- Cross pin in the frame of an oil relay. Three carry swinging arms and three carry stop sleeves.
- Datum: outer face of the first side plate. The plates are 2 mm thick and their outer faces 40 mm apart, with 4.3 mm holes.
- The arms' hubs and the sleeves have 4.2 mm bores.
- It goes in from one side. The far end is held by a DIN 6799 clip, size 3.2, 0.6 mm thick.
- Load: up to 45 N at mid-span, when a fitter presses the test button hard and forces an arm against its stop.
- Magnetic switches sit close by.
- In transformer oil to 100 °C.
- 12,000 a year.

Twelve thousand short pins with a head suit cold heading from wire, which wastes almost nothing. 304 is ductile enough for that, does not rust, and is only weakly magnetic after forming.

The shank is 4 mm, a running fit in the 4.2 mm bores. With 45 N in the middle of the 36 mm between the plates, the bending moment is 405 N mm and the stress 64 MPa.

A head 7 mm across and 1.3 thick cannot pass the 4.3 mm hole. The clip's groove starts 40.5 mm from the head. It is 0.7 wide and 3.2 in diameter, so the pin keeps at least 0.5 mm of end play and never squeezes the plates together.

The shank is 43 mm long, which leaves 1.8 mm beyond the groove to back the clip. The tip has a 0.5 mm chamfer to find the far hole.

CAD program (CadQuery, mm):

```python
"""Pivot pin."""

import cadquery as cq

CHAMFER = 0.5
PIN_D = 4
PIN_L = 43
PIN_HEAD_D = 7
PIN_HEAD = 1.3
CLIP_D = 3.2
CLIP_GROOVE = 0.7
FRAME_T = 2
FRAME_IN = 18
FRAME_OUT = FRAME_IN + FRAME_T
PIN_GROOVE = 2 * FRAME_OUT + 0.5


def make_washer(bore, d, t):
    return cq.Workplane("XY").circle(d / 2).circle(bore / 2).extrude(t)


pin = cq.Workplane("XY").circle(PIN_D / 2).extrude(PIN_L).faces(">Z").edges().chamfer(CHAMFER)
head = (
    cq.Workplane("XY")
    .circle(PIN_HEAD_D / 2)
    .extrude(-PIN_HEAD)
    .faces("<Z")
    .edges()
    .chamfer(CHAMFER)
)
groove = make_washer(CLIP_D, 2 * PIN_D, CLIP_GROOVE).translate((0, 0, PIN_GROOVE))

result = pin.union(head).cut(groove)
```
